- Joins the top terminals of six fuse holders and a surge protector, side by side at 17.8 mm, 550 V DC.
- Datum: the mounting rail's face (y = 0, y outward) and its middle line (x = 0, x up).
- Each terminal clamps from x = 29.5 to 37.5, against a contact face at y = 18. The cases end at x = 42.5; from x = 39 outward, their mouths are open forward to y = 19.7, which leaves room for a bend. Holder terminals accept 10.5 mm of width, the protector's 8.6 mm.
- Each holder feeds in 10.5 A. All 63 A leave through a cable lug clamped behind the busbar in the fifth terminal. The protector draws nothing in normal use.
- The terminal screws are driven from the front at x = 33.5 and must stay free.
- An insulating sleeve will be slid along it from the end.
- Air up to about 65 °C. 20,000 a year.

The fifth holder's own current goes straight through the pin's thickness into the lug, so its pin carries the other five strings: 52.5 A. A plain 5 mm pin would run at 7 A/mm² there. I widen that one to 10 mm, which at 1.5 mm thickness gives 3.5 A/mm². The rest stay 5 mm wide and fit the protector too.

The bar that links them is 9 mm wide. Its busiest stretch carries four strings, 42 A through 13.5 mm², or 3.1 A/mm².

It stands upright just above the cases, 1.5 mm clear of them, so the screws stay open in front. The pins reach down to x = 30, through nearly the whole clamp.

The part is stamped flat from copper strip, and all seven pins are bent in one stroke round a 4.5 mm inside radius, three times the thickness, so the copper does not crack. Tin keeps the clamped faces from tarnishing. The bar has one even section, so a straight sleeve can slide over it.

CAD program (build123d, mm):

```python
"""Comb busbar."""

from build123d import *

PITCH = 17.8
TAIL = 18
COMB_PINS, COMB_AT, COMB_FRONT, LINK_HOLDER = 7, 44, 32, 4
COMB_T, COMB_R, COMB_TIP, COMB_BAR = 1.5, 4.5, 30, 9
COMB_PIN_W, FEED_PIN_W = 5, 10  # the pin at the link carries five strings, at 3.5 A a mm2
COMB_PIN_WS = [FEED_PIN_W if i == LINK_HOLDER else COMB_PIN_W for i in range(COMB_PINS)]


def span(x0, x1, y0, y1, mode=Mode.ADD):
    """A rectangle between its edges, in the open sketch."""
    return Polygon((x0, y0), (x1, y0), (x1, y1), (x0, y1), align=None, mode=mode)


def strip(points, thick, radius):
    """The section of a bent strip, from the corners of its middle line."""
    with BuildSketch() as section:
        with BuildLine():
            FilletPolyline(*points, radius=radius + thick / 2)
        trace(line_width=thick)
    return section.sketch


def comb_line():
    return [(COMB_TIP, TAIL - COMB_T / 2), (COMB_AT + COMB_T / 2, TAIL - COMB_T / 2), (COMB_AT + COMB_T / 2, COMB_FRONT)]


with BuildPart() as comb:
    for i, width in enumerate(COMB_PIN_WS):
        with BuildSketch(Plane.XY.offset(i * PITCH)):
            add(strip(comb_line(), COMB_T, COMB_R))
        extrude(amount=width / 2, both=True)
    with BuildSketch(Plane.XY.offset(-COMB_PIN_W / 2)):
        span(COMB_AT, COMB_AT + COMB_T, COMB_FRONT - COMB_BAR, COMB_FRONT)
    extrude(amount=(COMB_PINS - 1) * PITCH + COMB_PIN_W)

result = comb.part
```
